- Two of these run on each axle of a tracked robot, one on each side of a suspension arm, and roll on the inside of a rubber track.
- Datum: the arm's middle plane, and the axle's axis 50 mm above the track's inner face.
- The axle is 20 mm thick and ends 44 mm out. A ball bearing's inner ring, 28 mm across, faces outward at 28 mm. The bearing's outer ring and the arm's 56 mm hub round it end flush with that face and don't turn with the wheel. A cap of 56 mm, 12 mm thick and 5 mm deep inside, is screwed to the axle's end and clamps the wheel against the inner ring.
- The track's guide horns run from 21 to 32 mm out and reach to 31 mm from the axis. The track's edge is at 75 mm.
- One wheel may take the pair's whole load, 3.1 kN.
- Mud and grit; 640 a year.

The horns settle where the wheel can be. The 100 mm rim begins 35 mm out, 3 mm clear of them, and is 25 mm wide. Inboard of it only a 54 mm boss remains, which passes 4 mm inside the horns' tips.

A step of 27 mm diameter at the boss's end touches the bearing's inner ring and nothing else of the bearing. From there to the cap's seat at 40 mm the bore has 12 mm of length on the axle.

The web is 5 mm thick and lies at the rim's inboard edge. The cap thus sits in the dish and ends at 52 mm, behind the rim's outer face at 60, where the rim shields it from stones. The rim's wall is 5.5 mm, and 4.5 mm over its outermost 5 mm.

C45 bears rolling on grit better than mild steel. Each wheel is turned from a sawn billet, with rim and bore in one chucking so that it runs true.

CAD program (CadQuery, mm):

```python
"""Road wheel."""

import cadquery as cq

WHEEL_D = 100
RIM_IN = 35
RIM_OUT = 60
DISH_Z = 40
WHEEL_BEARING = (20, 47, 14)
HUB_D = 56
HUB_HALF = 28


def section(*corners):
    """Half the section of a round piece, from corners (diameter, z) or (diameter, z, chamfer)."""
    spots, points = [cq.Vector(c[0] / 2, c[1]) for c in corners], []
    for k, c in enumerate(corners):
        beside = (spots[k - 1], spots[(k + 1) % len(spots)])
        points += [spots[k] + (p - spots[k]).normalized() * c[2] for p in beside] if len(c) > 2 else [spots[k]]
    return cq.Workplane("XZ").polyline(points).close()


d = WHEEL_D
bore = WHEEL_BEARING[0]
neck = 27
boss = HUB_D - 2
start = HUB_HALF

disc = section(
    (bore, start, 0.5), (neck, start), (neck, start + 1), (boss, start + 1, 0.5), (boss, RIM_IN), (d, RIM_IN, 2), (d, RIM_OUT, 1.5), (d - 9, RIM_OUT, 1),
    (d - 9, RIM_OUT - 5), (d - 11, RIM_OUT - 5, 0.5), (d - 11, DISH_Z, 2), (bore, DISH_Z, 0.5),
).revolve(360, (0, 0, 0), (0, 1, 0))

result = disc
```
